- Closes the filling hole of a 0.27 L water tank that the owner refills by hand.
- Datum: the hole's axis and its inner ledge.
- Hole: 12.1 mm diameter at the ledge, 11.9 mm at its lower end, 4.4 mm deep. Above the ledge is a round recess, 18 mm in diameter and 2.1 mm deep.
- The tank slides in under a cover that clears its top by 0.3 mm, and by only 0.1 mm at the edge of the opening, so nothing may stand proud.
- From the recess a groove, 1.3 mm deep and 8.8 mm wide at its end, leads toward x 7, y −13.5 mm. It ends over an opening where a fingertip fits.
- A pump draws up to 100 mL/min from the closed tank.
- It must not drip when the tank is carried, or need a tool.
- Tap water and mild cleaner; 100,000 a year.

A push-in plug that seals by its own squeeze needs soft rubber. Silicone stands water and cleaner, and is pressed in a simple tool that it is pulled out of.

The skirt is 12.5 mm across, 0.4 mm over the hole's mouth, and hollow from below with a wall of about 1.8 mm, so it gives way under a thumb and still presses all round. Its lower end tapers to 11.2 mm to find the hole.

A flange 17.2 mm across and 2 mm thick rests on the ledge. Its top ends 0.1 mm below the tank's, clear of the cover.

A flush plug gives no grip, so a tab 1.2 mm thick runs along the groove and ends over the opening, 19 mm from the axis, where a fingertip lifts it.

The pump would pull a vacuum in a sealed tank. A 0.8 mm hole through the middle lets air in; whether it weeps when the tank is tipped is to be tested.

CAD program (build123d, mm):

```python
"""Fill plug."""

from math import acos, atan2, cos, hypot, pi, sin
from build123d import *

DRAFT = 0.7
BOX_TOP = 70
FILL_TAB, FILL_TAB_Z = (7, -13.5), 71.2     # the tab's end, over the opening where a finger gets under it, and the height of its underside; the ledge, z 0 here, is at 70.4 on that scale


def outline(points):
    """A polygon; a third number rounds that corner."""
    with BuildSketch() as sketch:
        with BuildLine():
            Polyline([p[:2] for p in points], close=True)
        make_face()
        for radius in sorted({p[2] for p in points if len(p) > 2}):
            spots = [p for p in points if p[2:] == (radius,)]
            fillet([v for v in sketch.vertices() if any(hypot(v.X - p[0], v.Y - p[1]) < 1e-5 for p in spots)], radius)
    return sketch.sketch


def disc(radius, *places):
    with BuildSketch() as sketch:
        with Locations(*(places or [(0, 0)])):
            Circle(radius)
    return sketch.sketch


def wrap(*circles):
    """A belt round circles (x, y, radius), anticlockwise."""
    leaves = [atan2(b[1] - a[1], b[0] - a[0]) - acos((a[2] - b[2]) / hypot(b[0] - a[0], b[1] - a[1])) for a, b in zip(circles, circles[1:] + circles[:1])]
    on = lambda c, angle: (c[0] + c[2] * cos(angle), c[1] + c[2] * sin(angle))
    with BuildSketch() as sketch:
        with BuildLine():
            for k, circle in enumerate(circles):
                turn = (leaves[k] - leaves[k - 1]) % (2 * pi)
                if circle[2]:
                    ThreePointArc(on(circle, leaves[k - 1]), on(circle, leaves[k - 1] + turn / 2), on(circle, leaves[k]))
                Line(on(circle, leaves[k]), on(circles[(k + 1) % len(circles)], leaves[k]))
        make_face()
    return sketch.sketch


def prism(sketch, start, end, draft=DRAFT, on=Plane.XY):
    """The sketch lies at start, and narrows by the draft toward end."""
    with BuildPart() as body:
        extrude(sketch, abs(end - start), dir=(0, 0, 1))
        if draft:
            walls = [f for f in body.faces() if abs(f.normal_at().Z) < 0.5]
            add([s.draft([f for f in s.faces() if f in walls], Plane.XY, draft) for s in body.solids()], mode=Mode.REPLACE)
    return (body.part if end > start else body.part.mirror(Plane.XY)).moved(Location(on.offset(start)))


def turned(profile, on=Plane.XY):
    """A profile of (radius, height), revolved."""
    with BuildPart() as body:
        revolve(Plane.XZ * outline(profile), Axis.Z)
    return body.part.moved(Location(on))


def pad(sketch, start, end, draft=DRAFT, on=Plane.XY):
    add(prism(sketch, start, end, draft, on))


def pocket(sketch, start, end, draft=DRAFT, on=Plane.XY):
    add(prism(sketch, start, end, draft, on), mode=Mode.SUBTRACT)


def fill_tab(gap=0):
    return wrap((0, 0, 5 + gap), (*FILL_TAB, 4 + gap))


with BuildPart() as part:
    add(turned([(0, 2), (8.6, 2), (8.6, 0), (6.25, 0), (6.2, -4), (5.6, -4.8), (4.5, -4.8), (4.4, 0.2), (0, 0.2)]))
    pad(fill_tab(), FILL_TAB_Z - BOX_TOP - 0.4, 2, 0)
    pocket(disc(0.4), 0, 2, 0)      # vent

result = part.part
```
